Please design the brick for the middle ring of a furnace's floor paving. Eight make the ring, so we need 480 a year.

The ring lies on flat ceramic fibre board. Inside it is a round centre brick of radius 198, and outside it the next paving begins at radius 420. All joints are 2 mm of mortar. The furnace's retort hangs overhead: its lowest point is 55 mm above the fibre when cold and comes down by up to 15 mm when hot.

The paving carries no load from the retort. It has to protect the fibre from cooling air that is blown across the floor, and stand 750 °C at the most.

Since nothing rests on it, the brick can be chosen for insulation and easy cutting. Light firebrick does both. It is sawn to outline, so the odd sector shape needs no mould.

Its radii follow from the mortar: 200 to 418 leaves 2 mm to the centre brick and 2 mm to the outer paving. Each brick spans 45°, with its straight sides cut back 1 mm each, so that two neighbours also leave a 2 mm joint.

The thickness is 25 mm. That covers the fibre with a hard skin against the air and still leaves 30 mm under the cold retort, twice the 15 mm that it comes down. A much thicker brick would eat into that room, and the fibre below already does most of the insulating.

The part in FreeCAD (millimetres):

```python
"""Inner hearth brick."""

import math
import FreeCAD as App
import Part
from FreeCAD import Vector

BRICK_JOINT = 2
HEARTH_T = 25
HEARTH_RINGS, HEARTH_INNER_BRICKS = (200, 420), 8


def sin(degrees):
    return math.sin(math.radians(degrees))


def cos(degrees):
    return math.cos(math.radians(degrees))


def polar(r, azimuth, z=0):
    return Vector(r * cos(azimuth), r * sin(azimuth), z)


def sector(inner, outer, angle, joint=0):
    """A part of a ring about +x, less half a joint at each side."""
    inner_half = angle / 2 - math.degrees(math.asin(joint / 2 / inner))
    outer_half = angle / 2 - math.degrees(math.asin(joint / 2 / outer))
    a = polar(outer, -outer_half)
    b = polar(outer, outer_half)
    c = polar(inner, inner_half)
    d = polar(inner, -inner_half)
    outline = Part.Wire([
        Part.Arc(a, polar(outer, 0), b).toShape(),
        Part.LineSegment(b, c).toShape(),
        Part.Arc(c, polar(inner, 0), d).toShape(),
        Part.LineSegment(d, a).toShape(),
    ])
    return Part.Face(outline)


inner = HEARTH_RINGS[0]
outer = HEARTH_RINGS[1] - BRICK_JOINT
height = HEARTH_T
angle = 360 / HEARTH_INNER_BRICKS
joint = BRICK_JOINT

block = sector(inner, outer, angle, joint).extrude(Vector(0, 0, height))

result = block
Part.show(result)
```
